At the mouth of a forklift's lift cylinder, a flange holds down the seal gland and steadies the cylinder against the mast. The datum is the cylinder's axis; y points forward.

- Cylinder tube: steel, 70 mm outside, its mouth level with the flange's top. The joint is permanent.
- A cap above the gland is held by four M8 screws at x ±32, y ±32, reaching 21 mm below the flange's top.
- A bracket behind has two M10 threads at x ±22, y −78. Its top lies 30 mm below the tube's mouth; shims may fill a gap.
- At 175 bar, with the piston at its upper stop, oil and piston push the 56 mm gland up with 43 kN.
- Free space: 43 mm to either side, 68 ahead, 135 behind.
- Two cylinders per truck, 240 a year.

The 43 kN comes up through four screws, 10.8 kN each, so thread length decides the thickness. At 25 mm the flange holds the full 21 mm of each M8 screw, and 5 mm remains above the bracket for shims. These take up welding errors in height.

I laser cut it from S355, which welds well to the steel tube. It is 84 mm wide, 1 mm inside the free space on each side. The 70.4 mm bore slips over the tube, with about 6 mm of steel between it and each screw thread.

To the rear the plate extends to y = −92 and forms a tail with two 11 mm holes for the bracket's screws. One piece thus closes the cylinder and steadies its upper end. The screw holes are drilled and tapped after welding, when the flange can no longer pull out of place.

The model, in FreeCAD:

```python
"""Side flange."""

import FreeCAD as App
import Part
from FreeCAD import Vector

SIDE_TAIL = [(-22, -78), (22, -78)]
SIDE = dict(tube=70, half=42, screws=32, thread=8)  # the side cylinders
FLANGE_T = 25
CLEAR = {3: 3.4, 4: 4.5, 5: 5.5, 6: 6.6, 8: 9, 10: 11, 12: 13.5, 14: 15.5, 16: 17.5, 20: 22}


def grid(us, vs):
    return [(u, v) for u in us for v in vs]


def block(x0, x1, y0, y1, z0, z1, radius):
    box = Part.makeBox(x1 - x0, y1 - y0, z1 - z0, Vector(x0, y0, z0))
    upright = [e for e in box.Edges if e.BoundBox.XLength < 0.01 and e.BoundBox.YLength < 0.01]
    return box.makeFillet(radius, upright)


def discs(start, end, centres, d):
    return [Part.makeCylinder(d / 2, end - start, Vector(x, y, start)) for x, y in centres]


def cap_screws(size):
    return grid(*[(size["screws"], -size["screws"])] * 2)


half = SIDE["half"]
flange = block(-half, half, -92, half, -FLANGE_T, 0, 8)
for centres, d in (([(0, 0)], SIDE["tube"] + 0.4), (cap_screws(SIDE), SIDE["thread"]), (SIDE_TAIL, CLEAR[10])):
    flange = flange.cut(discs(-FLANGE_T, 0, centres, d))

result = flange
Part.show(result)
```
